A small drum rides along a 20 mm wide rail on four V wheels, and this plate is the chassis. Datum: middle of the plate's underside, which runs 1.5 mm above the rail. x lies along the rail.

Wheel axles are M5 button screws from above, heads 9.5 x 2.75 mm, at x = ±15, y = ±16. The rear pair (positive y) is fixed. The front pair passes through eccentric spacers with collars of 7.12 x 2.5 mm, centred at x = ±14.5, which set the play. A fork stands on the top face. It is held by M4 screws at x = -10, y = ±6, and M3 screws at x = 0, y = ±15, all from above, and its foot partly covers two of the axle heads. The M4 screws enter 5 mm and must not touch the rail. At the start position a fixed post stands at x = -33, and the plate's edge has to meet it after 8 mm. Worst load: 0.54 N m tipping the plate along the rail. 12 a year.

The fork's M4 screws need threads in the plate itself, because the 1.5 mm above the rail has no room for nuts. That calls for metal. I mill 6061 aluminium, 6 mm thick, and anodise it. The M4 screws end 1 mm inside the underside.

The plate is 50 mm square, so its edge lies 25 mm from the middle and meets the post after exactly 8 mm. The corners have a 3 mm radius.

All holes and the outline are cut in one set-up, so the axles stay parallel and in place. The rear holes are 5.1 mm, a close fit that keeps two wheels in line. The front holes are 7.2 mm for the eccentric collars. Each axle has a sink 11.5 mm wide and 3 mm deep, which puts the heads below the surface, so the fork sits flat over them.

The tipping load makes 0.54 / 0.030 = 18 N on each pair of wheels. The 3 mm left under the heads carries that easily.

CAD program (CadQuery, mm):

```python
"""Carriage plate."""

import cadquery as cq

PLATE = 50
PLATE_T = 6
PLATE_R = 3
PLATE_EDGE = 0.3
AXLE_X = 15
AXLE_Y = 16
AXLE_HOLE = 5.1
AXLE_SINK = 3
AXLE_SINK_D = 11.5
ECCENTRIC = 0.5
COLLAR_HOLE = 7.2
TOE_SCREW, BAR_SCREW_Y = (-10, 6), 15
SIDES = (-1, 1)

plate = (
    cq.Workplane("XY")
    .rect(PLATE, PLATE)
    .extrude(PLATE_T)
    .edges("|Z")
    .fillet(PLATE_R)
    .faces("|Z")
    .edges()
    .chamfer(PLATE_EDGE)
    .faces(">Z")
    .workplane(origin=(0, 0, PLATE_T))
    .pushPoints([(s * AXLE_X, AXLE_Y) for s in SIDES])
    .cboreHole(AXLE_HOLE, AXLE_SINK_D, AXLE_SINK)
    .pushPoints([(s * (AXLE_X - ECCENTRIC), -AXLE_Y) for s in SIDES])
    .cboreHole(COLLAR_HOLE, AXLE_SINK_D, AXLE_SINK)
    .pushPoints([(TOE_SCREW[0], s * TOE_SCREW[1]) for s in SIDES])
    .hole(4)  # M4
    .pushPoints([(0, s * BAR_SCREW_Y) for s in SIDES])
    .hole(3)  # M3
)

result = plate
```
